- Job: ties the column of a floor-standing casting extractor to the foundry floor.
- Datum: column axis, x along the longer side, floor level.
- Carries a steel column tube of 160 mm outside diameter on the axis. Three upright stiffeners, 15 mm thick, run out from it: to 148 mm at +x and −x, and to 130 mm at +y.
- A bottle jack stands inside the column on a flat area from x −42 to 53 and y −73 to 35. To let it in, the tube is cut away on the −y side, from y −37 outward and up to 205 mm above the floor.
- Held by four M16 floor anchors. At set-up the column must shift at least 15 mm each way along x.
- Load: 637 N sideways at 1,450 mm height, from any direction, which tips it with 920 N m; also 990 N m of twist about the axis.
- Wet floor with release agent.
- 200 a year.

The tipping moment decides this piece. I put the anchors on 240 × 216 mm, outside the column and between the stiffeners, where a spanner has room. If the pull acts diagonally, the worst anchor carries 920/4 × √(1/0.108² + 1/0.12²) = 2.9 kN. It bends the plate over at most 100 mm, from an anchor at the outer end of its slot to the edge of the tube's cut-away. On a strip 100 mm wide and 20 mm thick that is about 43 N/mm², so plain S235 is enough, and it welds well.

The outline is 340 × 270 mm. That leaves 22 mm beyond the long stiffeners and 5 mm beyond the short one for the welds round their ends. The anchor holes are slots of 60 × 22 mm along x, so an M16 anchor allows 22 mm of shift each way and 3 mm across. The corners have 8 mm radii. Outline and slots come from one laser cut, with no machining.

The part in FreeCAD (millimetres):

```python
"""Base plate."""

import FreeCAD as App
import Part
from FreeCAD import Vector

BASE_L, BASE_W, BASE_T, BASE_CORNER = 340, 270, 20, 8
ANCHOR_PITCH_L, ANCHOR_PITCH_W, ANCHOR_SLOT_L, ANCHOR_SLOT_W = 240, 216, 60, 22  # for M16 floor anchors

plate = Part.makeBox(BASE_L, BASE_W, BASE_T, Vector(-BASE_L / 2, -BASE_W / 2, 0))
corners = [
    e for e in plate.Edges
    if abs(e.Vertexes[0].X - e.Vertexes[1].X) < 1e-6
    and abs(e.Vertexes[0].Y - e.Vertexes[1].Y) < 1e-6
]
plate = plate.makeFillet(BASE_CORNER, corners)

r = ANCHOR_SLOT_W / 2
h = ANCHOR_SLOT_L / 2 - r  # slot centre to arc centre
slot = Part.Face(Part.Wire([
    Part.LineSegment(Vector(-h, -r, 0), Vector(h, -r, 0)).toShape(),
    Part.Arc(Vector(h, -r, 0), Vector(h + r, 0, 0), Vector(h, r, 0)).toShape(),
    Part.LineSegment(Vector(h, r, 0), Vector(-h, r, 0)).toShape(),
    Part.Arc(Vector(-h, r, 0), Vector(-h - r, 0, 0), Vector(-h, -r, 0)).toShape(),
])).extrude(Vector(0, 0, BASE_T))

for x in (-ANCHOR_PITCH_L / 2, ANCHOR_PITCH_L / 2):
    for y in (-ANCHOR_PITCH_W / 2, ANCHOR_PITCH_W / 2):
        plate = plate.cut(slot.translated(Vector(x, y, 0)))

result = plate
Part.show(result)
```
